Under each end of a unicycle's fixed axle a cap closes the frame and carries the foot support's hanger, and it must come off with hand tools to free the wheel. Taking the axle's centreline and the leg's centre plane as datum, the axle is 16 mm thick with level flats 12 mm apart, which run from inboard of the block to the axle's end 3 mm outboard, where on the left the motor's leads come out and turn up into the block; the block above, 86 x 38 mm with corners rounded 12 mm outboard and 2 mm inboard, has M5 threads 28.5 mm fore and aft, at 11 mm outboard and 6 mm inboard, and touches the cap only on a 5 mm strip along its outboard edge, level with the axle's centreline; the hanger is a 38 x 32 mm tube with a 31 x 25 mm inside, centred 1 mm outboard. A rider's 1,420 N hangs on it 72.5 mm outboard, in road spray; 2,000 a year.

The load tries to pull the cap's outboard edge away from the block. About the middle of the axle's flat, 8 mm inboard, it makes 1,420 × 80.5 mm = 114 N m. Four M5 screws at 4.2 kN each hold it with 17 kN × 10.5 mm = 178 N m, so the outboard strip stays shut.

The plate is 9 mm thick and follows the block's outline. A seat 16.2 mm wide and 6 mm deep takes the lower flat, which leaves only 3 mm under the axle. A solid spigot, 30.6 x 24.6 mm and 14 mm deep, backs up most of that thin place and also locates the hanger for welding. It stops 11.3 mm inboard; the hanger's welded wall backs the seat on to 15 mm, and the last 4 mm, out to the edge, stay 3 mm thick. Even if the axle bears only as far as 15 mm, the middle of its bearing moves to 6 mm inboard, and 17 kN × 8.5 mm = 145 N m still holds the strip shut against 1,420 × 78.5 mm = 111 N m.

With a seat in one face, a spigot on the other and 2,000 pieces a year, I mill it from 6061 bar. The clamp face and seat are cut after welding and heat treatment, so they end up flat. A smaller window, 14 mm wide, runs on from the seat to the outside.

The part in CadQuery (millimetres):

```python
"""Axle cap."""

import cadquery as cq

SIDES = (-1, 1)  # the cap's two ends, fore and aft along x
LEAD_IN = 0.5
CLEARANCE = {3: 3.4, 4: 4.5, 5: 5.5, 6: 6.6}  # ISO 273 medium
AXLE_FLATS = 12
LEG_L, LEG_OUTER_R = 86, 12
LEG_T = 38
LEG_INNER_R = 2
LEG_Y = 63
AXLE_WINDOW_W, AXLE_WINDOW_H, SEAM_BREAK = 14, 10, 0.3
AXLE_SEAT_W, AXLE_SEAT_L, AXLE_SEAT_R = 16.2, 28, 4.5
CAP_T, CAP_SCREW_X = 9, 28.5
CAP_SCREW_YS = (-11, 6)  # -y is outboard; between the block's outboard strip and the middle of the axle's flat
CAP_SPIGOT_H, CAP_SPIGOT_PLAY, CAP_SPIGOT_R = 14, 0.4, 2  # stiffens the cap under the axle and locates the hanger
HANGER_W = 38
HANGER_T = 32
HANGER_WALL = 3.5
PIVOT_Y = 70
EAR_R = 10

CAP_SCREWS = [(x * CAP_SCREW_X, y) for x in SIDES for y in CAP_SCREW_YS]
SEAT_DEPTH = AXLE_FLATS / 2


def axle_seat():
    """The room that block and cap leave between them: the seat with its lead-in at the face, and the window beyond the axle's end."""
    seat = (
        cq.Workplane("XY", origin=(0, LEG_T / 2, 0))
        .box(AXLE_SEAT_W, 2 * AXLE_SEAT_L, 2 * SEAT_DEPTH)
        .edges("|Z")
        .fillet(AXLE_SEAT_R)
    )
    w = AXLE_SEAT_W / 2
    lead_in = (
        cq.Workplane("XZ", origin=(0, LEG_T / 2, 0))
        .polyline([
            (w + LEAD_IN, 0), (w, LEAD_IN), (-w, LEAD_IN),
            (-w - LEAD_IN, 0), (-w, -LEAD_IN), (w, -LEAD_IN),
        ])
        .close()
        .extrude(AXLE_SEAT_L - AXLE_SEAT_R)
    )
    window = cq.Workplane("XY").box(AXLE_WINDOW_W, LEG_T, AXLE_WINDOW_H)
    return seat.union(lead_in).union(window)


def cap_spigot():
    return (
        cq.Workplane("XY", origin=(0, LEG_Y - PIVOT_Y + HANGER_T / 2 - EAR_R, -CAP_T))
        .rect(HANGER_W - 2 * HANGER_WALL - CAP_SPIGOT_PLAY, HANGER_T - 2 * HANGER_WALL - CAP_SPIGOT_PLAY)
        .extrude(-CAP_SPIGOT_H)
        .edges("|Z")
        .fillet(CAP_SPIGOT_R)
        .faces("<Z")
        .edges()
        .chamfer(LEAD_IN)
    )


cap = (
    cq.Workplane("XY")
    .rect(LEG_L, LEG_T)
    .extrude(-CAP_T)
    .edges("|Z and <Y")
    .fillet(LEG_OUTER_R)
    .edges("|Z and >Y")
    .fillet(LEG_INNER_R)
    .faces(">Z")
    .edges()
    .chamfer(SEAM_BREAK)
    .cut(axle_seat())
    .cut(cq.Workplane("XY").pushPoints(CAP_SCREWS).circle(CLEARANCE[5] / 2).extrude(-CAP_T))
    .union(cap_spigot())
)

result = cap
```
